Design the splitter plate for our DC breaker's arc chutes. Nine lie in a stack in each of two poles, so the yearly need is 9,000,000. Each gap between plates adds about 25 to 30 V of arc voltage, and that voltage is what stops the current. The breaker is rated 1000 V, with its two poles in series, and each stack lies between two electrodes.

Take the plate's centre as datum.

- **Stack:** pitch 1.75 mm, with just under 1 mm of air between plates.
- **Cheeks:** one insulating sheet on each side, 0.8 mm thick, inner faces 13.2 mm apart. Each has slots 2.94 mm long, centred 3.5 mm before and behind the datum. These hold the plates.
- **Case:** side walls 15 mm apart, end stops 16.3 mm apart.
- **Arc:** it arrives at the front edge, on the middle plane, from electrodes 6 and 7 mm wide. It must be drawn in and cut, not left burning at the edge.

At nine million a year this has to be a flat blank from strip. The metal must be magnetic to draw the arc in, so I use DC01 steel, nickel plated against rust. At 0.8 mm thick and 1.75 mm pitch, the air gap is 0.95 mm.

Nine plates a pole are too few for 1000 V. Between their two electrodes they make 10 gaps, so both poles together give 20 x 25 to 30 V = 500 to 600 V, and a DC arc goes out only when its voltage exceeds the supply's. At 25 V a gap, 44 gaps give 1100 V. That takes 21 plates a stack, but the electrodes are 16.8 mm apart, and 21 plates of 0.8 mm would fill that solid. Thinned to 0.4 mm, they would leave gaps of under 0.4 mm, which molten droplets soon bridge.

So no form of this plate cures it, and nine plates in each of two poles can't break 1000 V. The lead engineer has to choose which need gives way:

- **Rating:** 440 V in place of 1000 V. Stack and case stay, and the lowest arc voltage, 500 V, is 14% above the supply.
- **Poles:** five in series in place of two. Their 50 gaps give at least 1250 V. The case keeps its profile, but the breaker grows from 36 to 89 mm wide, and the yearly need to 22,500,000 plates.
- **Stack:** 21 plates in place of nine, which makes it 21 mm taller at this pitch and raises the yearly need to 21,000,000. The load terminal and trip coil lie right above the electrodes, so the case must grow by 21 mm too, and no longer fits a standard distribution board.

I would take the five poles, which keep both the 1000 V and the case's profile. Until this is settled, the breaker must not be sold or used for 1000 V. The plate is the same in all three.

The body is 13.2 x 16 mm and fills the space between cheeks and end stops. Two tabs a side, 3 mm long, are 0.06 mm longer than their slots and so grip by a light press. They stick out by 0.8 mm and end flush with the cheeks, 14.8 mm across in a 15 mm case.

The front has a V about 8 mm wide, a little more than the electrodes. It narrows to a 1.6 mm slot that ends 10 mm in. The arc's own field prefers the steel around the notch and pulls the arc towards its root. Behind that, 6 mm of solid plate remains.

Free corners are rounded to 0.4 mm. The tab roots stay sharp, so the plate's edges seat flat against the cheeks.

The part in build123d (millimetres):

```python
"""Arc plate."""

from build123d import *

CUT = Mode.SUBTRACT
PLAY = 0.1
PLATE_W, PLATE_L, PLATE_T, TAB_L, TAB_PITCH = 13.2, 16, 0.8, 3, 7
VEE = [(-4, -8.1), (-0.8, -1), (-0.8, 2), (0.8, 2), (0.8, -1), (4, -8.1)]
FIBRE_T = 0.8

with BuildPart() as plate:
    with BuildSketch():
        Rectangle(PLATE_W, PLATE_L)
        with GridLocations(1, TAB_PITCH, 1, 2):
            Rectangle(PLATE_W + 2 * FIBRE_T, TAB_L)
        Polygon(*VEE, align=None, mode=CUT)
        roots = [v for v in vertices() if abs(abs(v.X) - PLATE_W / 2) < PLAY and abs(v.Y) < TAB_PITCH]
        fillet(vertices() - roots, 0.4)
    extrude(amount=PLATE_T / 2, both=True)

result = plate.part
```
